Where a pool robot's flank meets the pool wall, a small wheel should touch first, so that the flank slips along and isn't scratched.

Take the wheel's axle as datum. It is a 4 mm stainless steel pin, lying fore and aft. The flank is 5 mm outboard of it, and a bulge over the pin's end reaches 6.5 mm. The wheel must stand at least 6 mm proud of that bulge. It works through an upright slot 33 mm high and 10.2 mm wide. Inboard, 18 mm are free. The two cheeks that hold the pin are 10.1 mm apart, with a 0.8 mm washer against each.

The wall slides past along the axle as the robot drives, and rolls the wheel as the robot rises or sinks. Allow for a push of 15 N, on rough concrete or tile, in chlorinated water with grit and no grease. 20,000 a year.

Most of the contact is sliding, so the rim must be slippery as well as round. Acetal gives that, and runs on a steel pin with only water between them.

At 30 mm across, the wheel stands 8.5 mm beyond the bulge and keeps 1.5 mm to each end of the slot. Its hub is 8 mm wide, which leaves 0.5 mm of total side play between the washers. The bore is 4.24 mm. Under 15 N the pin presses on it with 15 / (4 × 8), about 0.5 MPa.

The rim is rounded to a 4 mm radius across its width, so it slides sideways over tile joints without catching an edge. A 2.4 mm web joins hub and rim and avoids a thick lump that would sink. The wheel is the same on both faces, so the mould parts in its middle plane.

The part in CadQuery (millimetres):

```python
"""Side wheel, centred on the origin. Its axle is the z axis here, and lies fore and aft in the robot."""

import math

import cadquery as cq

WHEEL_D = 30
WHEEL_W = 8
WHEEL_PIN = (4, 20)

r, w, bore = WHEEL_D / 2, WHEEL_W / 2, WHEEL_PIN[0] / 2 + 0.12
rim = math.sqrt(w**2 - (w - 3) ** 2)  # half the width of the rim's inner face

result = (
    cq.Workplane("XZ")
    .moveTo(bore, -w)
    .lineTo(bore + 2.2, -w)
    .lineTo(bore + 2.4, -1.2)
    .lineTo(r - 3, -1.2)
    .lineTo(r - 3, -rim)
    .threePointArc((r, 0), (r - 3, rim))
    .lineTo(r - 3, 1.2)
    .lineTo(bore + 2.4, 1.2)
    .lineTo(bore + 2.2, w)
    .lineTo(bore, w)
    .close()
    .revolve(360, (0, 0), (0, 1))
)
```
